A 24 GHz radar on the landing gear of a farm drone needs a cover that its beam can pass, 20,000 a year. The cover stands on a round metal base, 90 mm across, with a spigot 85.2 to 85.4 mm across and 4 mm high; from the base's rim, the antenna reaches 99 mm up the common axis and sweeps a radius of 35 mm. The far end carries half of the radar's 0.6 kg on a bracket whose flat face lies 140 mm from the rim, with two 3.5 mm tapping screws 18 mm to either side of the axis that reach 9 mm into the cover, and everything is exposed to sun, stones, fertiliser and hosing.

A metal cover would blind the radar, so it is plastic: ASA, which stands sunlight unpainted. One injection-moulded cup leaves a single joint, at the base, where it slips over the spigot with about 0.1 mm all round for glue.

The wall is 2.2 mm everywhere. Outside and inside lean by the same 0.7 degrees, so the cup leaves the mould and the beam meets an even thickness. A half-wave wall would be clearer to 24 GHz, but in ASA that is about 3.6 mm, so some signal is reflected and the range has to be tested.

The far end is closed and flat for the bracket. Two bosses, 7 mm across, hang inside it with 2.8 mm holes 10 mm deep, enough for the screws. They end 128 mm from the rim, well clear of the antenna. The end's edge is rounded by 6 mm outside and 4 mm inside.

The model, in CadQuery:

```python
"""Rear radome."""

import math
import cadquery as cq

RADAR_SCREW = 18
RADAR_D = 90
RADAR_DOME = 140
SIDES = (-1, 1)


def slope(degrees):
    return math.tan(math.radians(degrees))


def boss(d, z0, z1, draft=0.7):
    """A round post d across at z0; it narrows toward z1 by the draft."""
    height = abs(z1 - z0)
    return cq.Solid.makeCone(
        d / 2,
        d / 2 - height * slope(draft),
        height,
        pnt=cq.Vector(0, 0, z0),
        dir=cq.Vector(0, 0, 1 if z1 > z0 else -1),
    )


RADAR_HOLES = [(s * RADAR_SCREW, 0) for s in SIDES]

room = cq.Workplane(obj=boss(RADAR_D - 4.4, 0, RADAR_DOME - 2.2)).faces(">Z").edges().fillet(4)
dome = cq.Workplane(obj=boss(RADAR_D, 0, RADAR_DOME)).faces(">Z").edges().fillet(6).cut(room)

post = boss(7, RADAR_DOME - 1, RADAR_DOME - 12, draft=1)
for x, y in RADAR_HOLES:
    dome = dome.union(cq.Workplane(obj=post.translate(cq.Vector(x, y, 0))))

holes = (
    cq.Workplane("XY", origin=(0, 0, RADAR_DOME - 10))
    .pushPoints(RADAR_HOLES)
    .circle(2.8 / 2)
    .extrude(10)
)

result = dome.cut(holes)
```
